Broken glass, labels and spilt agar must not reach the drain valve of our autoclave. A loose strainer over the chamber's drain stops them, and the user lifts it out with bare fingers to clean it.

It lies in a round seat in the chamber's floor, 32 mm in diameter and 1.5 mm deep, and shouldn't stand above the floor except where it is gripped. The drain opening in the middle of the seat is 21 mm wide. The drain fitting, screwed into it from below, ends 1 mm under the seat's bottom and has a 10 mm bore. The pipe behind it has a 9 mm bore, which the strainer must not throttle. Pieces over 2.5 mm have to stay in the chamber.

A perforated cover lies 47 mm above the floor and is taken out first. Heater fittings stand on the floor from 25 mm off the drain's centre.

It sees boiling water, steam at 134 °C and ethanol, but no pressure difference worth counting. One per autoclave, 400 a year.

A flat perforated disc with a tab to grip is enough, so I laser it from 1.5 mm stainless steel 304 and bend it once. The sheet is as thick as the seat is deep, so the disc lies flush and water runs over its edge.

The disc is 31.2 mm in diameter. With 0.4 mm free all round it drops in and lifts out without jamming.

It has 21 holes of 2.5 mm, grouped over the drain opening. Together they open 21 × 4.9 = 103 mm², against 64 mm² in the 9 mm pipe. But only the middle five lie over the fitting's 10 mm bore, with about 22 mm² open to it. The others drain through the 1 mm gap above the fitting's end, which passes π × 10 × 1 = 31 mm². That makes 53 mm², so above the fitting as it is, even a clean strainer throttles the pipe, by about a sixth.

I therefore ask the drain fitting's designer to shorten its 12 mm thread by 2 mm, to 10 mm, which still leaves four turns in the chamber's floor. The gap is then 3 mm and passes 94 mm², more than the outer holes let in. Only then may about a third of the holes clog before the strainer becomes the narrowest place.

The tab is 10 mm wide and rises 22.5 mm above the floor. Fingers can pinch it, and about 24.5 mm stays free below the cover. It bends up from inside the disc's edge, with 1.5 mm reliefs beside it so that the sheet doesn't tear. These gaps lie over the seat's solid floor, so no dirt gets past there.

Square corners and the laser's raw edges can cut bare fingers. So the tab's two top corners are rounded to 2 mm, and I have all edges deburred before the tab is bent.

The part in CadQuery (millimetres):

```python
"""Strainer. z = 0 is the disc's underside, 1.5 below the chamber's floor. All edges are deburred."""

import cadquery as cq

THIN = 1.5


def perforated(r, hole, pitch, margin):
    count = int(r / pitch)
    steps = [pitch * i for i in range(-count, count + 1)]
    points = [(x, y) for x in steps for y in steps if (x**2 + y**2) ** 0.5 < r - margin]
    return cq.Workplane("XY").circle(r).pushPoints(points).circle(hole).extrude(THIN)


STRAINER_SEAT = 32

r = STRAINER_SEAT / 2 - 0.4
disc = perforated(r, 1.25, 4.2, 6)
notch = cq.Workplane("XY").box(4.2, 13, THIN, centered=(False, True, False)).translate((r - 4.2, 0, 0))

# finger tab
face = r - 0.4
tab = (
    cq.Workplane("XZ", origin=(0, -5, 0))
    .moveTo(r - 5, 0)
    .lineTo(face - 2 * THIN, 0)
    .tangentArcPoint((face, 2 * THIN), relative=False)
    .lineTo(face, 24)
    .lineTo(face - THIN, 24)
    .lineTo(face - THIN, 2 * THIN)
    .tangentArcPoint((face - 2 * THIN, THIN), relative=False)
    .lineTo(r - 5, THIN)
    .close()
    .extrude(-10)
    .faces(">Z").edges("|X").fillet(2)  # top corners, for bare fingers
)

result = disc.cut(notch).union(tab)
```
